The body of a soil-testing cone joins the load cell below it to the push rods above and houses the electronics. From its lower face as z = 0, the cell's M24 × 2 spigot enters by 24 mm. The spigot carries an O-ring in a groove 21 mm in diameter, 1.3 to 4.0 mm up, with 2 mm cord, and its shoulder is 31 mm across. On top comes a 36 mm rod with an M28 × 2 spigot 32 mm long. Between the two spigots must go a potted digitiser, 19.9 mm in diameter and 70 mm long, with a 13 mm plug of 30 mm above it. ISO 22476-1 sets the cone's diameter at 35.7 mm. It takes 100 kN of push, and 128 kN of pull if the cone sticks, in wet, abrasive soil. Twelve are needed a year.

Everything here is round and on one axis, so it is turned, from 42CrMo4 bought quenched and tempered. The outside is 35.7 mm.

The bottom 6.5 mm is a plain 24.1 mm bore, because an O-ring can't seal on a thread. It squeezes the cord by 2 − (24.1 − 21) / 2 = 0.45 mm, and a 0.6 mm chamfer leads the ring in. The M24 thread follows, then a 20 mm bore in which the digitiser is potted. The top is threaded M28 for 35 mm, with 7 mm of plain 26 mm bore below.

At 176.4 mm long, the body leaves 112 mm between the bore's start and the end of the rod's spigot, for 100 mm of digitiser and plug. The thinnest section is at the upper thread: 385 mm², or 333 MPa at full pull. The cell's shoulder bears on about 250 mm², 400 MPa at full push, which rules out plain structural steel.

The model, in CadQuery:

```python
"""Cone body. The load cell is screwed into its lower end, where a plain bore takes the O-ring, and the digitiser is potted in its bore."""

import cadquery as cq

FINE = 2  # pitch of all lathe-cut threads
ROD_THREAD = 28
CONE = 35.7
CONE_TIP = 36
CONE_SLEEVE = 134
CONE_LENGTH = 350
DIRT_GAP = 1.8
CELL_THREAD = 24
CELL_SPIGOT = 24
CELL_TOP = CONE_SLEEVE + 2 * DIRT_GAP
CELL_PILOT = 5.5
DIGITISER = (20, 70, 30)


def turn(*corners):
    """Revolves a profile of (diameter, z) about z."""
    profile = cq.Workplane("XZ").polyline([(d / 2, z) for d, z in corners]).close()
    return profile.revolve(360, (0, 0), (0, 1))


top, bore, socket, pilot = CONE_LENGTH - CONE_TIP - CELL_TOP, DIGITISER[0], CELL_SPIGOT + 2, CELL_THREAD + 0.1
body = turn((pilot, 0), (CONE, 0), (CONE, top), (ROD_THREAD, top), (ROD_THREAD, top - 35), (ROD_THREAD - FINE, top - 35), (ROD_THREAD - FINE, top - 42),
            (bore, top - 42), (bore, socket + 6), (CELL_THREAD - FINE, socket + 6), (CELL_THREAD - FINE, socket), (CELL_THREAD, socket), (CELL_THREAD, CELL_PILOT + 1), (pilot, CELL_PILOT + 1))
body = body.edges(cq.selectors.RadiusNthSelector(-1)).chamfer(0.5)
body = body.faces("<Z").edges(cq.selectors.RadiusNthSelector(0)).chamfer(0.6)

result = body
```
